Design the spring contact for positions 1, 3, 5 and 7 of an RJ45 socket, 4,000,000 a year. Sizes run back from the socket's face and up from the centre of that face, which lies 0.85 mm below the centre of the plug opening. A plug blade presses down on it 6.4 mm back, where its top sits 1.3 mm below centre, with 1 N at least and 2.5 N at worst, for 750 matings and at 1.5 A. Its free tip lies in a 0.6 mm slot from 2.4 to 3.9 mm back, and presses up against a ledge 2.95 mm below centre at 3.6 mm. A plastic plate from 12.5 to 14.0 mm back grips its root in a 1.22 x 0.33 mm slot, 1.0 mm below centre, and a 1.6 mm board follows with a 0.75 mm solder hole. The even contacts stand 1.02 mm to each side and end 3.8 mm higher; coupling to them should be small. The floor is 5.4 mm below centre.

The root decides the section: 2.5 N at 6.1 mm is 15.3 N·mm. A 0.35 mm strip 1.2 mm wide there sees 620 MPa, so I use phosphor bronze in spring temper, with a yield of 700 MPa. At the knee it is only 0.47 mm wide, to fit the slot and the pitch, and it widens from 8.6 mm back as the moment grows.

Once fitted, the strip falls at 52 degrees behind the knee, turns near the floor and climbs to the plate. The dip takes it away from the even contacts and adds springy length. Ahead of the knee it slopes down at 35 degrees to a tip narrowed to 0.3 mm, which finds its slot easily.

The program draws the strip in its free form, with the bend at the plate opened by 3.3 degrees. A strip formed to its fitted shape, just touching the ledge, has no preload, and as it gives about 0.41 mm per newton at the knee, a blade that sinks it by less than that misses the 1 N. With the bend opened, the knee stands 0.35 mm higher until the ledge and the blade press it down. That adds about 0.85 N under the blade, which then needs to sink the knee by less than 0.1 mm for its 1 N.

The free tip comes in only 0.06 mm below the ledge, and half a degree of spread in the forming uses that up. So a bar through the plug opening holds the knees 0.2 mm down while the socket slides over them.

It is stamped and formed in a progressive die, with inside bends of 1.05 mm, three thicknesses. Small barbs bite in the plate, a shoulder stops on the board, and the tail stands 0.7 mm out for solder. Gold at the knee serves the 750 matings.

CAD program (FreeCAD, mm):

```python
"""Odd contact in its free form. Once it is fitted, the ledge holds its tip down."""

from math import copysign, cos, radians, sin, tan
import FreeCAD as App
import Part
from FreeCAD import Vector

NOSE_H = 16.3
BAY_FLOOR = -5.5
CONTACT_W, CONTACT_T, RISE, KNEE_Y, KNEE_TOP = 0.47, 0.35, 35, 6.4, -1.3  # stamped, not round wire
TIP_Y = 2.8
TIP_W = 0.3
TAPER_Y = 8.6
ROOT_W = 1.2
ROOT_BARB = 0.05
BEND_R = 3.5 * CONTACT_T
PRELOAD = 3.3  # degrees by which the bend at the plate is opened
CARRIER_FRONT = 12.5  # where they are held
FALLS, DIPS_Y, TAILS_Z, TAIL_OUT = (52, 15), (CARRIER_FRONT - BEND_R, 10.0), (-1.0, 2.8), 0.7  # odd pins, even pins
BOARD_T = 1.6
BOARD_FRONT = 14.0
BOARD_BACK = BOARD_FRONT + BOARD_T


def both_sides(half, middle=0):
    """A symmetric outline from its right half."""
    return [(middle + a, b) for a, b in half] + [(middle - a, b) for a, b in reversed(half)]


def contact_path(row):
    """Corners (y, z) of a contact, from its solder tail down its leg and over its knee to its tip."""
    fall, half_turn = radians(FALLS[row]), radians(FALLS[row] + RISE) / 2
    reach, tilt = BEND_R / cos(half_turn), fall - half_turn
    y, z = KNEE_Y + reach * sin(tilt), KNEE_TOP - CONTACT_T / 2 - BEND_R + reach * cos(tilt)
    return [(BOARD_BACK + TAIL_OUT, TAILS_Z[row]), (CARRIER_FRONT - BEND_R, TAILS_Z[row]), (DIPS_Y[row], z - (DIPS_Y[row] - y) * tan(fall)),
            (y, z), (TIP_Y, z - (y - TIP_Y) * tan(radians(RISE)))]


def free_path(row):
    """The same corners before the ledge holds the tip down: those past the bend at the plate are turned up about the root."""
    tail, bend, *rest = contact_path(row)
    root_y, root_z, turn = CARRIER_FRONT, TAILS_Z[row], radians(PRELOAD)
    return [tail, bend, *((root_y + (y - root_y) * cos(turn) + (z - root_z) * sin(turn),
                           root_z + (z - root_z) * cos(turn) - (y - root_y) * sin(turn)) for y, z in rest)]


def contact_half():
    """A contact from above, tip first. It widens with its bending moment, has a barb in the carrier, and a shoulder on the board."""
    narrow, root, barb = CONTACT_W / 2, ROOT_W / 2, CARRIER_FRONT + 0.7
    return [(TIP_W / 2, TIP_Y - CONTACT_T), (TIP_W / 2, TIP_Y), (narrow, TIP_Y + 0.4), (narrow, TAPER_Y), (root, CARRIER_FRONT), (root, barb),
            (root + ROOT_BARB, barb), (root - ROOT_BARB, BOARD_FRONT), (narrow, BOARD_FRONT), (narrow, BOARD_BACK + TAIL_OUT)]


def strip_side(corners, offset):
    """Lines and arcs at an offset from a path whose corners are bent to BEND_R."""
    normals = [Vector(1, 0, 0).cross(b - a).normalize() for a, b in zip(corners, corners[1:])]
    start = corners[0] + normals[0] * offset
    side = []
    for corner, before, after in zip(corners[1:], normals, normals[1:]):
        middle = (before + after).normalize()
        radius = copysign(BEND_R, before.cross(after).x)  # negative where the path bends away from its normal
        centre = corner + middle * (radius / middle.dot(before))
        first, halfway, last = [centre - n * (radius - offset) for n in (before, middle, after)]
        side += [Part.LineSegment(start, first), Part.Arc(first, halfway, last)]
        start = last
    side.append(Part.LineSegment(start, corners[-1] + normals[-1] * offset))
    return side


row = 0

path = [Vector(-ROOT_W, y, z) for y, z in free_path(row)]
left, right = strip_side(path, CONTACT_T / 2), strip_side(path, -CONTACT_T / 2)
tip_end = Part.LineSegment(left[-1].EndPoint, right[-1].EndPoint)
tail_end = Part.LineSegment(right[0].StartPoint, left[0].StartPoint)
section = Part.Wire([curve.toShape() for curve in [*left, tip_end, *reversed(right), tail_end]])
strip = Part.Face(section).extrude(Vector(2 * ROOT_W, 0, 0))

points = [Vector(x, y, BAY_FLOOR) for x, y in both_sides(contact_half())]
outline = Part.Face(Part.makePolygon(points + points[:1])).extrude(Vector(0, 0, NOSE_H))

result = strip.common(outline).removeSplitter()
Part.show(result)
```
